On the inside of a waist belt, small metal plates back up the fittings that are screwed on outside. Something has to lie between each plate and the wearer.

The plate is flat and 2 mm thick. From its centre it reaches 12 mm up and 12 mm down, and it is 38 mm wide at the top and 28 at the bottom, with 4 mm corners. Its face toward the wearer is smooth but for four M3 holes, from which no screw sticks out.

The worst fitting takes 200 N at every stride, directed down and slightly inward, along a line that passes about 20 mm outside the plate's centre. So the plate's lower edge tips toward the body, and about 70 N push straight in. The wearer has thin clothing on and walks for 20 minutes at a time. There are four plates to a belt and ten belts a year; one shape should serve all of them.

The wearer should feel neither the plate's edges nor its tipping, so the pad is soft and larger than the plate. It is 5 mm foam, glued to the plate's inner face. Forty a year are cut by laser from sheet, which needs no die.

The outline follows the taper of the larger plates that the two fittings with this pull need, and reaches at least 5 mm past their every edge: 65 mm up and 52 mm down from the centre. Before the corners are rounded it is 64 mm wide at the top and 40 at the bottom. So it stays behind the belt's rear tabs, which narrow to 44 mm and end in a round 55 mm below the plate's centre.

This gives about 5,910 mm² against the larger plate's 4,300, so the straight push of 70 N comes to 0.012 MPa if it spreads evenly. How far the foam evens out the tipping has to be tried on wearers.

The tipping sets this size. 200 N at 20 mm make 4 N m, so the plate turns until the belt's cloth holds its top edge. A plate that reaches only 12 mm up and down presses its lower edge in with (4 N m + 70 N × 12 mm) / 24 mm, about 200 N. Under it, a pad 52 mm wide at the top that reaches 13 mm past the lower edge has 870 mm² in its whole lower half. Even over all of that it is 0.23 MPa, and the wearer feels it.

So the plates' designer is asked to enlarge the two behind the fittings with this pull. They are to reach 60 mm up and 47 mm down from the centre, and to be 52 mm wide at the top and 30 at the bottom, with 4 mm corners above and 15 mm ones below. They stay flat and 2 mm thick, with the same holes. No pads are cut before that is settled: behind those two fittings, the small plate would still be felt through this pad, because soft foam carries little past a plate's edge. From such a plate's top edge to the middle of the pad's lower half is 84 mm, so that half takes (4 N m + 70 N × 60 mm) / 84 mm, about 98 N on 2,220 mm². That is 0.044 MPa, under a fifth of what the small plate gives.

The same pad goes under the two smaller plates at the front, so that one shape still serves all four. There it is glued on 30 mm higher, because the belt's front tabs end 27 mm below the plate's centre, and what reaches past the plate is glued to the belt's cloth.

The lower corners have a radius of 20 mm and the upper ones 8 mm, so that no point digs in when the wearer bends.

The model, in CadQuery:

```python
"""Anchor pad."""

import cadquery as cq

# 5 past a plate that reaches 60 up and 47 down, so that its tipping is spread; the foot stays behind the belt's tabs
ANCHOR_PAD, ANCHOR_PAD_T = [(-20, -52), (20, -52), (32, 65), (-32, 65)], 5

pad = (
    cq.Workplane("XY")
    .polyline(ANCHOR_PAD)
    .close()
    .extrude(ANCHOR_PAD_T)
    .edges("|Z").edges("<Y")
    .fillet(20)
    .edges("|Z").edges(">Y")
    .fillet(8)
)

result = pad
```
